Where a 2.6 mm vinyl-jacketed lead leaves a small switch case, something must take the pull, ease the bend and keep liquid potting resin from running out. From the outer face of the case's end wall, the wall is 0.8 mm thick and has an open-topped notch 3.2 mm wide with a round bottom centred on the lead's axis; inside lies a trough 3.8 mm wide and 3.4 mm deep, and the lead's axis runs midway up that trough, with its jacket ending 5.2 mm inside. The lead is laid in from above before pouring, the finished switch must be sealed to IP67 at up to 60 °C, and 12,000 are needed a year.

Pull, bending and sealing all act at the same spot, so one soft piece moulded on the jacket handles them. TPU flexes and fuses with the vinyl, which closes the path along the lead.

Inside the wall is a collar, 3.7 × 3.4 mm and 2.4 mm long. It nearly fills the trough and dams the resin, and it bears on the end wall when the lead is pulled. The jacket runs 2 mm past it, so the resin grips the jacket too.

The neck has the notch's own shape, round below and straight up to the rim, and drops in from above. Outside, a tail tapers from 3.8 to 3.4 mm over 2.7 mm, which spreads the bend away from the wall.

The mould parts through the lead's axis and closes on the jacket. IP67 still has to be tested on the potted switch.

CAD program (build123d, mm):

```python
"""Lead boot. Moulded on the lead's jacket: a collar in the trough, a neck in the end wall, and a tail that eases the bend.

x runs outward along the lead, with the outer face of the end wall at x = 22; z runs up from the underside of the case."""

from build123d import *

SMALL_EDGE = 0.2
SWITCH_L = 22
SWITCH_H = 4
SWITCH_W, SWITCH_WALL, SWITCH_END_WALL = 5, 0.6, 0.8  # room for board and boot between moulded walls
TROUGH_W, TROUGH_DEPTH = SWITCH_W - 2 * SWITCH_WALL, SWITCH_H - SWITCH_WALL
LEAD_D = 2.6
LEAD_Z = SWITCH_WALL + TROUGH_DEPTH / 2
BOOT_D, BOOT_TIP_D, BOOT_TAIL_L = 3.8, 3.4, 2.8  # the bend relief behind the case
BOOT_COLLAR_L, BOOT_NECK_D, BOOT_PLAY = 2.4, 3.2, 0.1  # the collar bears on the end wall, and dams the resin
BOOT_X = SWITCH_L - SWITCH_END_WALL - BOOT_COLLAR_L
ON_BASE = (Align.CENTER, Align.CENTER, Align.MIN)


def boot_notch(x):
    """Sketch of the notch in the end wall, which the boot's neck fills."""
    with BuildSketch(Plane.YZ.offset(x)) as sketch:
        with Locations((0, LEAD_Z)):
            Circle(BOOT_NECK_D / 2)
            Rectangle(BOOT_NECK_D, SWITCH_H - LEAD_Z, align=(Align.CENTER, Align.MIN))
    return sketch.sketch


def lead_section(x):
    with BuildSketch(Plane.YZ.offset(x)) as sketch:
        with Locations((0, LEAD_Z)):
            Circle(LEAD_D / 2)
    return sketch.sketch


wall_x, tail_x = SWITCH_L - SWITCH_END_WALL, SWITCH_L + BOOT_PLAY
with BuildPart() as boot:
    with BuildSketch(Plane.YZ.offset(BOOT_X)):
        with Locations((0, LEAD_Z)):
            RectangleRounded(TROUGH_W - BOOT_PLAY, TROUGH_DEPTH, SMALL_EDGE)
    extrude(amount=BOOT_COLLAR_L)
    extrude(boot_notch(wall_x), tail_x - wall_x)
    with Locations(Plane(origin=(tail_x, 0, LEAD_Z), z_dir=(1, 0, 0))):
        Cone(BOOT_D / 2, BOOT_TIP_D / 2, BOOT_TAIL_L - BOOT_PLAY, align=ON_BASE)
    extrude(lead_section(BOOT_X), SWITCH_L, mode=Mode.SUBTRACT)

result = boot.part
```
